If the robot loses its grip, a 2.5 kg pouch can hit this window at 3.4 m/s, and it must stay whole and in place. It closes an opening in a steel door from inside, with 440 x 1,336 mm of clear view and 45 mm corners; the steel's edge lies 3 mm outside this view all round, under the lip of a rubber border; from the middle of the view, M5 studs with 11.8 mm flange nuts stand 233 mm to each side at 196 and 588 mm above and below, and a handle's body begins 248 mm to one side. The hall's temperature may swing by 30 degrees from that at fitting, and the yearly need is 48.

The blow is ½ × 2.5 × 3.4² = 14 J. Acrylic or plain glass could shatter, so the pane is 5 mm polycarbonate. It reaches 26 mm past the clear view all round, which laps the steel by 23 mm, and lies on the inside, so a blow presses it against the door and not only on its nuts. That makes it 492 x 1,388 mm with 71 mm corners, 2 mm short of the handle.

Polycarbonate grows more than steel. Over the 588 mm from the middle to the last stud, 30 degrees makes a difference of about 0.9 mm. The eight holes are therefore 8 mm for M5 studs, which gives 1.5 mm each way, and the flange nuts still cover them.

The outline and holes are routed from sheet on a vacuum table. This leaves a clean edge, and a new size needs only a new program.

The model, in build123d:

```python
"""Rear pane."""

from functools import cache
from build123d import *

SKIN = 2
REAR_WINDOW = (440, 1336)
WINDOW_R = 45
PANE_T = 5
PANE_LAP, PANE_STUD_OUT, PANE_STUD_END, PANE_HOLE = 26, 13, 80, 8  # the lap is measured from the clear view, and is 3 less on the steel; each pane sits on eight studs under the rubber border
Z = Vector(0, 0, 1)
HIGH = (Align.CENTER, Align.CENTER, Align.MAX)
SIDES = (-1, 1)


def facing(point, z, x=None):
    """A place at point whose z axis looks along z."""
    return Location(Plane(point, x_dir=x, z_dir=z))


def level(points, z):
    return [(x, y, z) for x, y in points]


def holes(d, depth, points, out=Z, lead_in=0):
    """Holes in the part being built, from points on a face that looks along out."""
    with Locations(*[facing(p, out) for p in points]):
        Cylinder(d / 2, depth, align=HIGH, mode=Mode.SUBTRACT)
        if lead_in:
            Cone(d / 2, d / 2 + lead_in, lead_in, align=HIGH, mode=Mode.SUBTRACT)


def glazing_outline(clear, grow):
    """A window's clear outline, grown all round."""
    with BuildSketch(mode=Mode.PRIVATE) as outline:
        RectangleRounded(clear[0] + 2 * grow, clear[1] + 2 * grow, WINDOW_R + grow)
    return outline.sketch


def pane_studs(clear):
    """Four along each of a window's long sides."""
    spots = [(s * (min(clear) / 2 + PANE_STUD_OUT), k * (max(clear) - 2 * PANE_STUD_END) / 6) for s in SIDES for k in (-3, -1, 1, 3)]
    return [p if clear[1] > clear[0] else p[::-1] for p in spots]


@cache
def make_pane(clear):
    """The origin is the middle of the view, on the outside of the door's steel, which is SKIN thick; the pane lies behind it, toward -z."""
    with BuildPart() as pane:
        extrude(Plane.XY.offset(-SKIN) * glazing_outline(clear, PANE_LAP), -PANE_T)
        holes(PANE_HOLE, PANE_T, level(pane_studs(clear), -SKIN))
    return pane.part


result = make_pane(REAR_WINDOW)
```
